A robot's switches and loudspeakers sit behind openings in its back shell. This part carries them on the frame. Datum: robot's centre on the floor, y rearward.

- Frame: two upright 25 mm square tubes centred at x ±70, y 58, with pilots for 4.2 mm tapping screws in their outer sides at z 830 and 975.
- Back shell: inner face at about y 137. A window of 140 × 68 mm is centred at z 955, and sound holes at x ±40, z 855.
- To fit in the window: stop button (M22 thread, 40 mm head from 23 mm out), brake knob (M16, 28 mm head), charging socket (M16), fuse holder (M12) and main switch (M12).
- Two loudspeakers, 66 mm square, screw holes 53 mm apart.
- Load: a 100 N slap on the stop button.
- Cables pass to both sides.
- 100 a year.

The controls must stand about 50 mm behind the tubes, so I fold a U from 2 mm 5052-H32 sheet. Its flanges slide over the tubes' outer sides with 0.1 mm of play and are screwed there. Every opening is cut by laser in the flat.

The face lies at y 123. The stop button's head then starts at y 146, outside the shell, where a hand finds it. The button sits in the middle of the window. Knob and switch stand at x −48, socket and fuse at x 44, which leaves 16 mm between the two large heads.

For a 100 N slap I count 80 mm of the panel's height, half above and half below the button, less the 22.3 mm hole: 100 × 165 / 4 = 4,125 N mm on 57.7 × 2² / 6 = 38.5 mm³, or 107 MPa. In the H32 temper the sheet typically yields at 193 MPa, so it holds; soft 5052, at about 90, would stay bent.

The loudspeakers look through 56 mm holes and are screwed on from inside. A 44 × 116 mm opening in each flange lets cables through and saves weight.

The model, in build123d:

```python
"""Rear panel."""

import math
from itertools import pairwise
from build123d import *

TUBE = 25
POST_X = 70
POST_Y = 58
THIN = 2
REAR_PANEL_Y, REAR_PANEL_Z, REAR_BOLT_Z = 123, (808, 996), (830, 975)
CONTROLS_Z = 955
STOP_AT, SOCKET_AT, FUSE_AT = (0, CONTROLS_Z), (44, CONTROLS_Z + 15), (44, CONTROLS_Z - 15)
SWITCH_AT, RELEASE_AT = (-48, CONTROLS_Z + 18), (-48, CONTROLS_Z - 15)
REAR_CUTOUT = (84, 902, 44, 116)  # in each flank of the rear panel: place and size
SPEAKER, SPEAKER_X, SPEAKER_Z, SPEAKER_HOLES = 66, 40, 855, 53
CLEAR = {3: 3.4, 4: 4.5, 5: 5.5, 6: 6.6, 8: 9, 10: 11}  # clearance holes
SMALL_PILOT = 2.3
DOWN = (Align.CENTER, Align.CENTER, Align.MAX)
HERE = Location()
FRONT = Rot(90, 0, 0)
BACK = Rot(0, 0, 180) * Rot(90, 0, 0)


def corners_of(width, height):
    return [(x * width / 2, y * height / 2) for x in (-1, 1) for y in (-1, 1)]


def spots(points, z=0, on=HERE):
    return [on * Pos(x, y, z) for x, y in points]


def drill(d, depth, places):
    """Holes that go down from each place."""
    with Locations(*places):
        Cylinder(d / 2, depth, align=DOWN, mode=Mode.SUBTRACT)


def folded(corners, sheet):
    """The section of a folded sheet round its middle line; each bend's inside radius is one thickness."""
    ways = [(Vector(b) - Vector(a)).normalized() for a, b in pairwise(corners)]
    lefts = [Vector(-way.Y, way.X) for way in ways]
    mitres = [lefts[0], *((p + q) / (1 + p.dot(q)) for p, q in pairwise(lefts)), lefts[-1]]
    turns = [math.copysign(1, a.cross(b).Z) for a, b in pairwise(ways)]
    faces = [[Vector(corner) + mitre * (side * sheet / 2) for corner, mitre in zip(corners, mitres)] for side in (-1, 1)]
    with BuildSketch() as section:
        Polygon(*faces[0], *faces[1][::-1], align=None)
        for side, face in zip((-1, 1), faces):
            for corner, turn in zip(face[1:], turns):
                fillet(section.vertices().sort_by_distance(corner)[0], sheet * (1.5 - side * turn / 2))
    return section.sketch


REAR_PANEL = [(side * (POST_X + (TUBE + THIN) / 2 + 0.1), y) for side in (-1, 1) for y in (POST_Y - 10, REAR_PANEL_Y - THIN / 2)[::-side]]
REAR_BOLTS = [Pos(side * (POST_X + TUBE / 2 + THIN + 0.1), POST_Y, z) * Rot(0, side * 90, 0) for side in (-1, 1) for z in REAR_BOLT_Z]
SPEAKER_SEATS = [Pos(x, REAR_PANEL_Y - THIN, SPEAKER_Z) * FRONT for x in (-SPEAKER_X, SPEAKER_X)]
PANEL_PARTS = {"Stop button": (STOP_AT, 22), "Charging socket": (SOCKET_AT, 16), "Fuse holder": (FUSE_AT, 12), "Main switch": (SWITCH_AT, 12),
               "Brake release": (RELEASE_AT, 16)}  # place, thread


def on_panel(at):
    return Pos(at[0], REAR_PANEL_Y, at[1]) * BACK


with BuildPart() as part:
    extrude(Pos(0, 0, REAR_PANEL_Z[0]) * folded(REAR_PANEL, THIN), REAR_PANEL_Z[1] - REAR_PANEL_Z[0], dir=(0, 0, 1))
    with BuildSketch(Plane.YZ):
        with Locations(REAR_CUTOUT[:2]):
            RectangleRounded(*REAR_CUTOUT[2:], 8)
    extrude(amount=POST_X + TUBE, both=True, mode=Mode.SUBTRACT)
    for at, thread in PANEL_PARTS.values():
        drill(thread + 0.3, THIN, [on_panel(at)])
    drill(SPEAKER - 10, THIN, SPEAKER_SEATS)
    drill(SMALL_PILOT, THIN, [p for place in SPEAKER_SEATS for p in spots(corners_of(SPEAKER_HOLES, SPEAKER_HOLES), on=place)])
    drill(CLEAR[4], THIN, REAR_BOLTS)

result = part.part
```
